This is the heated vacuum chamber of a benchtop concentrator, in which a rotor of open tubes spins below a glass lid. Datum: rotor axis and the bearing housing's seat on the floor; sizes in mm.

- Tube feet sweep radius 147.
- Glass: 137 up, on a channel gasket (radius 153 to 160.5) that stands 4 above the rim; air presses with 7.9 kN.
- Housing: 65.9 spigot, three M4 screws at radius 40.
- Closure plate: 15 down, 106 across, six M4 at radius 47. Both seal on O-rings. Between them the shaft's magnet hub, 62 across, spins in the floor's opening.
- Posts: 22 down, four M6 studs at radius 144.
- Rear ports: M16 × 1.5 for the pump at 85; M10 × 1 at 65 and 95, 15° aside.
- Heating mat below: 300 W, 120 to 210 across.
- Thermal cut-out below: two M3 screws 24 apart, 119 to the front. Thermistor below: M3, 119 to the left.
- Earth screw: M4, 22 down at radius 144, 22.5° from the rear toward the left.
- Cabinet opening: radius 163.5.

Walls go from 20 to 60 °C within 20 minutes, 100 °C at most. Inside: 2 mbar, dilute acids, ammonia. 1,000 a year.

Heat from a mat under the floor has to reach the walls, so the chamber is aluminium: A356, cast in a gravity die, machined, and lined with PTFE against the acid. It weighs about 4.8 kg, so 40 K takes 4.8 × 900 × 40/300 = 576 s before losses.

The 305 mm bore leaves the tubes 5.5 mm. The floor is 10 mm thick; as a plate held at its edge it sees 0.75 × 0.101 × (152.5/10)² = 18 MPa. The wall grows from 6.5 mm just above the floor to 8.5 mm at the rim, as its outside has 1° of draft. The rim is 1 mm wider than the gasket's channel, which therefore grips it.

Round the central opening the floor is 15 mm thick, so blind threads fit from both faces and none pierces the vacuum wall. Both O-ring grooves are cut here. Each port has a flat spot face for its sealing ring, with 6.5 mm of wall under it.

The model, in CadQuery:

```python
"""Chamber. z = 0 is the bench, 120 mm below the housing's seat; the rear is +y."""

from math import cos, radians, sin, tan
import cadquery as cq

GAUGE_Z = 215
DRAFT = 1
BORE_R, RIM_R, RIM_Z, BAND_Z, PAN_Z, UNDER_Z, PAN_FILLET = 152.5, 161, 253, 241, 120, 110, 6
BOSS_R, BOSS_Z, OPENING_R, ORING_GROOVE = 54, 105, 33, (36.5, 40.5, 2.4)
FLANGE_GROOVE = (34, 36.1, 1.2)  # its O-ring keeps what lies on the floor out of the magnets' room
POST_CIRCLE = 144
POST_Z = 98
POST_BOSS_R = 10
EARTH_ANGLE = 112.5
HOUSING_CIRCLE = 40
PLATE_CIRCLE = 47
HEATER_R = (60, 105)
SENSOR_R = 119
CUTOUT_PITCH = 24
PORTS = {"pump": (90, 205, 16, 1.5), "gauge": (105, GAUGE_Z, 10, 1), "vent": (105, 185, 10, 1)}  # degrees, height, thread, pitch
PORT_SEAT, PORT_RINGS = 6.5, {16: (16.2, 22, 1.5), 10: (10.2, 14, 1.5)}  # each fitting is screwed home with sealant on a DIN 7603 ring, on a spot face this far from the bore
SPOT_FACES = {d: outside + 2 for d, (_, outside, _) in PORT_RINGS.items()}


def half_section(outline):
    """Closes a turned outline along its axis."""
    start = (0, outline[0][1])
    return cq.Sketch().polygon([start, *outline, (0, outline[-1][1]), start])


def circle_of(radius, count, start=0):
    return [(radius * cos(radians(start + 360 * k / count)), radius * sin(radians(start + 360 * k / count))) for k in range(count)]


def port(name):
    """A port of the chamber: z points outward from the bore."""
    angle, z = PORTS[name][:2]
    x, y = cos(radians(angle)), sin(radians(angle))
    return cq.Plane(origin=(BORE_R * x, BORE_R * y, z), xDir=(0, 0, -1), normal=(x, y, 0))


POSTS = circle_of(POST_CIRCLE, 4, 45)
EARTH_BOSS = circle_of(POST_CIRCLE, 1, EARTH_ANGLE)
SENSOR_HOLES = [(-CUTOUT_PITCH / 2, -SENSOR_R), (CUTOUT_PITCH / 2, -SENSOR_R), (-SENSOR_R, 0)]


def chamber_body():
    """The chamber's outside, as it is cast under the turned band."""
    foot_r = RIM_R - (BAND_Z - UNDER_Z) * tan(radians(DRAFT))
    section = (
        half_section([(BOSS_R, BOSS_Z), (BOSS_R + 2, UNDER_Z), (foot_r, UNDER_Z), (RIM_R, BAND_Z), (RIM_R, RIM_Z)])
        .vertices(cq.selectors.NearestToPointSelector((foot_r, UNDER_Z, 0)))
        .fillet(3)
    )
    post = cq.Solid.makeCone(POST_BOSS_R - 1, POST_BOSS_R, UNDER_Z - POST_Z)
    posts = (
        cq.Workplane("XY", origin=(0, 0, POST_Z))
        .pushPoints(POSTS + EARTH_BOSS)
        .eachpoint(post, useLocalCoordinates=True)
    )
    return (
        cq.Workplane("XZ")
        .placeSketch(section)
        .revolve()
        .union(posts)
        .edges("%CIRCLE")
        .filter(lambda e: abs(e.Center().z - UNDER_Z) < 0.01 and e.radius() < HEATER_R[0])
        .fillet(1.6)
    )


def tapped(d, length, pitch, depth):
    """A blind tapped hole that goes down from z = 0."""
    core = (d - pitch) / 2
    section = half_section([(d / 2, 0), (d / 2, -length), (core, -length), (core, -depth), (0.01, -depth - 0.6 * core)])
    return cq.Workplane("XZ").placeSketch(section).revolve()


HOUSING_TAP = (4, 7.5, 0.7, 9.5)
PLATE_TAP = (4, 8, 0.7, 10.5)
SENSOR_TAP = (3, 5.5, 0.5, 7)
POST_TAP = (6, 12.5, 1, 16)

bore = (
    half_section([(OPENING_R, BOSS_Z), (OPENING_R, PAN_Z), (BORE_R, PAN_Z), (BORE_R, RIM_Z)])
    .vertices(cq.selectors.NearestToPointSelector((BORE_R, PAN_Z, 0)))
    .fillet(PAN_FILLET)
)
chamber = chamber_body().cut(cq.Workplane("XZ").placeSketch(bore).revolve())

for (inner, outer, deep), z in ((ORING_GROOVE, BOSS_Z), (FLANGE_GROOVE, PAN_Z - FLANGE_GROOVE[2])):
    chamber = chamber.cut(cq.Workplane("XY", origin=(0, 0, z)).circle(outer).circle(inner).extrude(deep))

for x, y in circle_of(HOUSING_CIRCLE, 3, 90):
    chamber = chamber.cut(tapped(*HOUSING_TAP).translate((x, y, PAN_Z)))

for places, z, tap in ((circle_of(PLATE_CIRCLE, 6), BOSS_Z, PLATE_TAP), (SENSOR_HOLES, UNDER_Z, SENSOR_TAP), (POSTS, POST_Z, POST_TAP), (EARTH_BOSS, POST_Z, PLATE_TAP)):
    hole = tapped(*tap).rotate((0, 0, 0), (1, 0, 0), 180)
    for x, y in places:
        chamber = chamber.cut(hole.translate((x, y, z)))

for name, (_, _, d, _) in PORTS.items():
    chamber = chamber.cut(cq.Workplane(port(name)).circle(d / 2).extrude(15, both=True))
    chamber = chamber.cut(cq.Workplane(port(name)).workplane(offset=PORT_SEAT).circle(SPOT_FACES[d] / 2).extrude(5))

result = chamber
```
